The right shoulder of a toy robot is enclosed by a cover in two halves, and this front half also carries the arm. Take the point where the shoulder's axis leaves the chest as datum; the halves meet in the plane of that axis. A hub comes out of the chest with a 10 mm round journal and a flange 13 mm square, from 2.35 to 4.75 mm out, which must turn the cover. The upper arm hangs on a fore-and-aft axis 17.3 mm out and 2.5 mm down. Its top is a barrel of 22 mm diameter, 13.6 mm from front to back, with a 7.3 mm hole, and the arm below is 18 mm wide. It lifts outward from 0 to 90 degrees. A rubber ring of 1.5 mm cord behind the barrel presses it forward and holds the arm where it is set. A 2.3 x 8 mm tapping screw comes along the same axis from the back half, its head seated 1.8 mm behind the joint. A child may pull the arm with 90 N. Yearly need: 100,000.

Two neighbours have to be held, the hub and the arm, and both can be laid into an open half. So the cover is a moulded ABS shell with 1.6 mm walls, and its inner features do the holding.

A pocket closes round the square flange and turns with it. A 90 N pull bears on the flange outside its journal, 169 - 80 = 89 mm², so about 1 MPa over the two halves. For the arm, a 7 mm journal stands on a 9 mm boss. The upper inner part of the boss, about 9 mm² of its end face, stops 0.05 mm from the barrel and seats it; the slot cuts the other 60 % back to 0.25 mm. The screw from the back half runs into this journal, so one screw closes the cover and secures the pivot. A 2.15 mm peg near the top keeps the halves in line.

The wall is slotted below and outward, 7.05 mm deep from the joint, so the arm can rise to 90 degrees. The slot's edges lean 4 degrees and need no slide. The outside is stepped in tiers and painted.

CAD program (CadQuery, mm):

```python
"""Right cover front."""

import math
import cadquery as cq

THIN_WALL = 1.6
DRAFT = 1.0
SLIGHT = 0.7
STEEP_SHUT_OFF = 4
COVE, ROOT, SHARP = 0.5, 0.25, 50  # as shares of the wall, the radius where two walls meet inside, and at the root of a rib or boss; the angle from which an edge gets one
REVEAL = 0.12  # each rim stands so far back from its seam
PILOT_D = 1.9
PIVOT_D = 7.0
ARM_U = 17.3
LIFT_V = -2.5
COVER_ROWS = [(-20, 1.5, (2.2, 9.6), (29, 11.8), (30.6, 7.2), 30.8), (-13, 0.5, (0.9, 14.3), (30, 14.3), (32.5, 7.2), 32.7), (-4, 0.5, (0.9, 16.5), (27, 14.6), (31, 7.2), 31.2),
              (4, 0.5, (0.9, 16.2), (22.3, 14.3), (27.8, 7.2), 28.1), (10.6, 0.5, (0.9, 13), (16, 12.8), (23.6, 7.2), 24.1)]
TIER_ROWS = [[(5, 0.8, (1.2, 13.2), (17, 13), (24.6, 5.5), 25.3), (12, 0.8, (1.2, 11), (16.5, 11.6), (23.3, 5), 23.9), (13.8, 0.8, (1.2, 8.8), (15.5, 9.6), (21.3, 4.2), 21.9)],
             [(9, 1.1, (1.5, 7.8), (16, 7.8), (20.4, 4), 21), (15.2, 1.1, (1.5, 6), (15.5, 6.8), (19.5, 3.6), 20.1), (17, 3.5, (3.9, 4.4), (14.5, 5.3), (17.8, 3), 18.3)]]
COVER_SLOT_TOP = 6.8
ARM_HALF_DEEP = 6.8
ARM_HALF_WIDE = 9
HUB_D = 10
HUB_FLANGE = 13
HUB_FLANGE_U = (2.35, 4.75)


def tan(degrees):
    return math.tan(math.radians(degrees))


def outline(corners, inset, z):
    """A closed wire through counterclockwise corners (x, y), drawn in by inset."""
    points = [cq.Vector(x, y, z) for x, y in corners]
    moved = []
    for k, p in enumerate(points):
        a, b = (p - points[k - 1]).normalized(), (points[(k + 1) % len(points)] - p).normalized()
        moved.append(p + cq.Vector(0, 0, 1).cross(a + b) * (inset / (1 + a.dot(b))))
    return cq.Wire.makePolygon(moved, close=True)


def prism(corners, z0, z1, draft=DRAFT, at=None):
    """An outline drawn from z0 to z1, narrowing by the draft. It has its true size at z0, or at the height at."""
    start = -abs((z0 if at is None else at) - z0) * tan(draft)
    return cq.Solid.makeLoft([outline(corners, start, z0), outline(corners, start + abs(z1 - z0) * tan(draft), z1)], True)


def post(centre, d, z0, z1, draft=SLIGHT):
    """A round post of diameter d at z0, narrowing toward z1."""
    plane = cq.Plane(origin=(*centre, z0), xDir=(0.6, 0.8, 0), normal=(0, 0, 1))
    return cq.Solid.makeCone(d / 2, d / 2 - (z1 - z0) * tan(draft), z1 - z0).moved(cq.Location(plane))


def oblong(x0, x1, y0, y1):
    return [(x0, y0), (x1, y0), (x1, y1), (x0, y1)]


def between(rows, y):
    """The row at y, on curves that pass through the given rows and never overshoot them."""
    k = min(max(sum(r[0] <= y for r in rows) - 1, 0), len(rows) - 2)
    step = rows[k + 1][0] - rows[k][0]
    t, out = (y - rows[k][0]) / step, []
    for i in range(1, len(rows[0])):
        rates = [(b[i] - a[i]) / (b[0] - a[0]) for a, b in zip(rows, rows[1:])]
        slopes = [rates[0], *(2 * p * q / (p + q) if p * q > 0 else 0 for p, q in zip(rates, rates[1:])), rates[-1]]
        out.append((1 + 2 * t) * (1 - t) ** 2 * rows[k][i] + t * t * (3 - 2 * t) * rows[k + 1][i] + t * (1 - t) * step * ((1 - t) * slopes[k] - t * slopes[k + 1]))
    return [cq.Vector(x, h, 0) for x, h in zip(out[::2], out[1::2])]


def up(v):
    return cq.Vector(-v.y, v.x, 0).normalized()


def bulge(points, crowns):
    """The middle control point of each facet."""
    return [(p + q) * 0.5 + up(q - p) * (2 * c * (q - p).Length) for p, q, c in zip(points, points[1:], crowns)]


def hull(rows, crowns, wall, blend, count, skirt=2.0):
    """Half a body with creases, lofted along Y through rows (y, x, (x, z), ..., x) that start and end on the seam.

    crowns: how far each facet bulges, as a share of its width. wall: gives the room inside instead. blend: rounds the creases.
    The body runs on below the seam by skirt, and its end faces have draft.
    """
    rows = [(r[0], r[1], 0, *(v for crease in r[2:-1] for v in crease), r[-1], 0) for r in rows]
    low, high = rows[0][0] + wall, rows[-1][0] - wall
    reach, wires = 1.5, []
    for level in range(count + 1):
        y = low + (high - low) * level / count
        points = between(rows, y)

        if wall:
            y0, y1 = max(y - reach, rows[0][0]), min(y + reach, rows[-1][0])
            rates = [(q - p) * (1 / (y1 - y0)) for p, q in zip(between(rows, y0), between(rows, y1))]
            middles, moved = bulge(points, crowns), []
            for k, (p, rate) in enumerate(zip(points, rates)):
                a, da, b, db = cq.Vector(0, 1, 0), 0, cq.Vector(0, 1, 0), 0
                if k > 0:
                    a = up(p - middles[k - 1])
                    da = wall * min(math.hypot(1, a.dot(rate)), 2.2)
                if k < len(middles):
                    b = up(middles[k] - p)
                    db = wall * min(math.hypot(1, b.dot(rate)), 2.2)
                if 0 < k < len(middles) and a.dot(b) > 0.9:
                    moved.append(p - (a + b) * ((da + db) / 2 / (1 + a.dot(b))))
                else:
                    moved.append(p - cq.Vector(da * b.y - db * a.y, db * a.x - da * b.x, 0) * (1 / a.cross(b).z))
            points = moved

        def place(v):
            return cq.Vector(v.x, y + v.y * tan(DRAFT) * (high + low - 2 * y) / (high - low), v.y)

        edges, ends = [], []
        for k, (p, m, q) in enumerate(zip(points, bulge(points, crowns), points[1:])):
            back = 0.0 if wall else min(blend / (q - p).Length, 0.3)
            t0 = -skirt / (2 * m.y) if k == 0 else back
            t1 = 1 + skirt / (2 * m.y) if k == len(crowns) - 1 else 1 - back
            start, middle, end = (p * ((1 - s) * (1 - t)) + m * (s + t - 2 * s * t) + q * (s * t) for s, t in ((t0, t0), (t0, t1), (t1, t1)))
            if k and back:
                edges.append(cq.Edge.makeBezier([place(ends[-1]), place(p), place(start)]))
            edges.append(cq.Edge.makeBezier([place(start), place(middle), place(end)]))
            ends += [start, end]
        edges.append(cq.Edge.makeLine(place(ends[-1]), place(ends[0])))
        wires.append(cq.Wire.assembleEdges(edges))
    return cq.Solid.makeLoft(wires)


def one(shape):
    """The largest solid of a shape."""
    return max(shape.Solids(), key=lambda s: s.Volume())


def rounded(body, radius, where):
    """Rounds a body's sharp outside edges; where picks them by their middles. The outside edges of a room are the inside corners of its shell."""

    def sharp(edge):
        middle = edge.positionAt(0.5)
        if not where(middle):
            return False
        faces = edge.ancestors(body, "Face").Faces()
        if len(faces) != 2:
            return False
        a, b = (face.normalAt(middle) for face in faces)
        # beside an outside edge this point is in the open, beside an inside edge it is in the body
        return math.degrees(a.getAngle(b)) > SHARP and not body.isInside(middle + (a - b) * 0.01)

    return one(body.fillet(radius, [edge for edge in body.Edges() if sharp(edge)]))


def coved(body, wall, where=lambda p: p.z > 0):
    """A part of a skin. Drawn in by a whole wall it is a part of the room, and has its edges rounded."""
    return rounded(body, COVE * wall, where) if wall >= THIN_WALL else body


def rooted(room, radius, feature):
    """A room without this boss, which has a radius at its root."""
    return rounded(one(room.cut(feature)), radius, lambda p: feature.distance(cq.Vertex.makeVertex(p.x, p.y, p.z)) < 0.01)


def half(skin, above=0.0):
    """A skin, cut off at its seam, or above it."""
    return one(skin.intersect(cq.Solid.makeBox(400, 500, 60 - above, cq.Vector(-200, -150, above))))


def butted(skin):
    """A half without a lip. The outer part of its rim stands back, which shows the seam as a line."""
    seam = cq.Workplane(obj=half(skin(0.6))).faces("<Z").val()
    return one(half(skin(0.0), above=REVEAL).fuse(cq.Solid.extrudeLinear(seam, cq.Vector(0, 0, 0.4))))


def roof(body, centre):
    """The height of a body's top over a point."""
    line = cq.Edge.makeLine(cq.Vector(*centre, -30), cq.Vector(*centre, 60))
    return max(v.Z for v in line.intersect(body).Vertices())


def boss(centre, z, d):
    return post(centre, d, z, z + 45, -SLIGHT)


def pilot(room, centre, z, d=PILOT_D):
    """A boss's cored hole, from its end down to the wall."""
    return post(centre, d, z - 0.3, min(roof(room, centre) - 0.3, z + 8 * d))


def dowel(centre, z, d, length, draft=SLIGHT):
    """A peg with a lead-in, hanging from the height z."""
    return (
        cq.Workplane("XZ", origin=(*centre, z))
        .polyline([(0, -length), (d / 2 - 0.4, -length), (d / 2 - length * tan(draft), -length + 0.4), (d / 2, 0.5), (0, 0.5)])
        .close()
        .revolve(360, (0, 0, 0), (0, 1, 0))
    )


def cover_skin(wall=0.0):
    cover = coved(hull(COVER_ROWS, (0.0, 0.03, 0.03, 0.0), wall, blend=0.6, count=8), wall)
    tiers = [coved(hull(rows, (0.0, 0.02, 0.13, 0.04), wall, blend=0.8, count=5, skirt=1.6 - 0.3 * k), wall, lambda p: p.z > 0 and p.y > rows[0][0] + 2) for k, rows in enumerate(TIER_ROWS)]
    return one(cover.fuse(*tiers).clean())


LIFT, COVER_PEG = (ARM_U, LIFT_V), (8.5, 12.2)


def cover_half():
    room, (u0, u1), side = cover_skin(THIN_WALL), HUB_FLANGE_U, HUB_FLANGE / 2
    shoulder = ARM_HALF_DEEP + 0.05
    pocket = prism(oblong(1, u1 + 1.4, -side - 1.4, side + 1.4), 0, 20, -SLIGHT).cut(prism(oblong(u0 - 0.3, u1 + 0.1, -side - 0.05, side + 0.05), -1, 20, SLIGHT, at=side))
    cavity = rooted(room, ROOT * THIN_WALL, boss(LIFT, shoulder, PIVOT_D + 2)).cut(pocket, boss(COVER_PEG, 0, 4.6))
    slot = prism([(ARM_U - ARM_HALF_WIDE - 0.05, -25), (40, -25), (40, COVER_SLOT_TOP), (22, COVER_SLOT_TOP), (ARM_U - ARM_HALF_WIDE - 0.05, -14)], -1, ARM_HALF_DEEP + 0.25, STEEP_SHUT_OFF, at=ARM_HALF_DEEP)
    hub = cq.Workplane(cq.Plane(origin=(-1, 0, 0), xDir=(0, 0, -1), normal=(1, 0, 0))).circle(HUB_D / 2 + 0.05).extrude(u0 + 1.5)
    shell = (
        cq.Workplane(obj=butted(cover_skin))
        .cut(cavity)
        .cut(slot)
        .union(post(LIFT, PIVOT_D, 0, shoulder + 0.5, -SLIGHT))
        .cut(hub)
        .cut(pilot(room, LIFT, 0))
        .union(dowel(COVER_PEG, 0, 2.15, 3))
    )
    return one(shell.val())


piece = cover_half()

result = cq.Workplane(obj=one(piece.mirror("XY")))
```
